A plastic angle sensor has to be held on a car's subframe, and its lever stopped before it can flip over. Take the shaft's axis as origin and the housing's bearing face as z = 0. Two M5 screws enter there at (-12.5, -13) and (12.5, 13), round a 21 mm tower; the housing reaches x = 17.8 below that face. The subframe's wall is the plane x = 23.5, with an M6 thread at y = -8.8, z = -33, and a notch 7 mm wide at y = 29, open toward +z from z = 1. The lever sweeps at z = 9 to 16, its flanks 9.4 mm from its centreline at 17 mm out. It must stop when it points 46° from +x toward -y. A hand may load its end, 55 mm out, with 50 N in any direction. Salt and stones reach the part; 200,000 a year.

One pressing can do all of this: S355 strip, 2.5 mm thick, from a progressive die, tumbled and electrocoated black.

The plate lies on the two screw points and is cut out round the tower. A flange turns down beside the housing, 3 mm clear of it, and carries a 6.6 mm hole for the M6 bolt. A hook 6 mm wide, bent out by 40°, enters the notch, so one bolt is enough to fix the angle.

The stop is a tab 10 mm wide, bent up to z = 20, above the lever. The lever strikes its corner aslant. The hand's 50 N becomes 50 × 55 / 17 = 162 N there; even if all of it bent the sheet the weak way, that is 162 × 15 / 10.4 = 234 MPa at the root. A pull along the shaft with the lever pointing away from the wall is about as hard: 50 × 77 / 16.9 = 228 MPa below the flange's bend, against a yield of 355.

CAD program (CadQuery, mm):

```python
"""Body bracket."""

import cadquery as cq

SCREW_X, SCREW_Y = 12.5, 13
SCREWS = [(-SCREW_X, -SCREW_Y), (SCREW_X, SCREW_Y)]
PLATE_T, PLATE_R, SCREW_HOLE, PAD, CLEAR_R = 2.5, 2, 5.3, 6.2, 11.3
PAD_X, PAD_Y, SPINE_X, SILL_Y = SCREW_X + PAD, SCREW_Y + PAD, 17.8, -15.3
STOP_Y, STOP_R, STOP_HALF, STOP_L = -16.5, 2.5, 5, 15
FLANGE_X, FLANGE_Y, FLANGE_TIP = 19, 3, 38.5
HOOK_X, HOOK_Y, HOOK_HALF, HOOK_L = -3.5, 29, 3, 3
JIG_HOLE, JIG_HOLE_D = (5.2, 23.5), 3.6
FIXING_HOLE, FIXING_HOLE_D = (31, -8.8), 6.6  # clearance for the car's M6 bolt
STOP_BEND = (0, STOP_Y, -90, (-STOP_HALF, STOP_HALF), 90, STOP_R)
FLANGE_BEND = (FLANGE_X, 0, 0, (FLANGE_Y, PAD_Y), -90, PLATE_R)
HOOK_BEND = (HOOK_X, HOOK_Y, 180, (-HOOK_HALF, HOOK_HALF), 40, PLATE_R)
PLATE = [(-PAD_X, PAD - SCREW_Y, 6), (-PAD_X, -PAD_Y, 6), (-9.8, -PAD_Y, 3.5), (-7.7, SILL_Y, 1.3),
         (-STOP_HALF, SILL_Y, 1), (-STOP_HALF, STOP_Y), (STOP_HALF, STOP_Y), (STOP_HALF, SILL_Y, 1),
         (SPINE_X, SILL_Y, 11), (SPINE_X, FLANGE_Y, 1), (FLANGE_X, FLANGE_Y), (FLANGE_X, PAD_Y),
         (SCREW_X - PAD, PAD_Y, 6), (SCREW_X - PAD, 10.4, 5), (CLEAR_R, 5.4, 3), (CLEAR_R, -CLEAR_R, CLEAR_R),
         (-4.6, -CLEAR_R, 10.5), (-9, PAD - SCREW_Y, 2)]
FLANGE = [(0, FLANGE_Y), (3, FLANGE_Y, 2), (24, -16, 8), (46, -16, 7.5),
          (1.5, FLANGE_TIP, 1.5), (-2, FLANGE_TIP, 1.5), (-2, HOOK_Y + HOOK_HALF, 1), (HOOK_X, HOOK_Y + HOOK_HALF), (HOOK_X, HOOK_Y - HOOK_HALF),
          (-2.5, HOOK_Y - HOOK_HALF, 0.9), (-2.5, 21.8, 1), (1.4, 21.8, 1.25), (1.4, PAD_Y, 1.25), (0, PAD_Y)]
STOP = [(0, -STOP_HALF), (STOP_L, -STOP_HALF, 1.2), (STOP_L, STOP_HALF, 1.2), (0, STOP_HALF)]
HOOK = [(0, -HOOK_HALF), (HOOK_L, -HOOK_HALF, 2), (HOOK_L, HOOK_HALF, 2), (0, HOOK_HALF)]


def outline(corners):
    """A sketch from corners (x, y) or (x, y, radius)."""
    sketch = cq.Sketch().polygon([c[:2] for c in corners + corners[:1]])
    for x, y, radius in (c for c in corners if len(c) == 3):
        sketch = sketch.vertices(cq.selectors.NearestToPointSelector((x, y, 0))).fillet(radius).reset()
    return sketch


def past(place, t, fold):
    """The location of the sheet's underside beyond a bend."""
    x, y, heading, _, angle, radius = fold
    centre = t + radius if angle > 0 else -radius
    return (place * cq.Location((x, y, 0), (0, 0, 1), heading)
            * cq.Location((0, 0, centre), (0, 1, 0), -angle) * cq.Location((0, 0, -centre)))


def sheet(place, t, corners, holes=()):
    """A flat face with its holes (place, diameter)."""
    sketch = outline(corners)
    for centre, d in holes:
        sketch = sketch.push([centre]).circle(d / 2, mode="s").reset()
    return cq.Workplane(cq.Plane(place)).placeSketch(sketch).extrude(t)


def flange(place, t, fold, corners, holes=()):
    """A bend and the face beyond it."""
    x, y, heading, (left, right), angle, radius = fold
    root = place * cq.Location((x, y, 0), (0, 0, 1), heading)
    hinge = t + radius if angle > 0 else -radius
    bend = (
        cq.Workplane("YZ")
        .moveTo((left + right) / 2, t / 2)
        .rect(right - left, t)
        .revolve(abs(angle), (0, hinge), (-1 if angle > 0 else 1, hinge))
    )
    return cq.Workplane(obj=bend.val().moved(root)).union(sheet(past(place, t, fold), t, corners, holes))


base = cq.Location((0, 0, 0))
seat = past(base, PLATE_T, FLANGE_BEND)

bracket = (
    sheet(base, PLATE_T, PLATE, [(place, SCREW_HOLE) for place in SCREWS])
    .union(flange(base, PLATE_T, STOP_BEND, STOP))
    .union(flange(base, PLATE_T, FLANGE_BEND, FLANGE, [(JIG_HOLE, JIG_HOLE_D), (FIXING_HOLE, FIXING_HOLE_D)]))
    .union(flange(seat, PLATE_T, HOOK_BEND, HOOK))
)

result = bracket
```
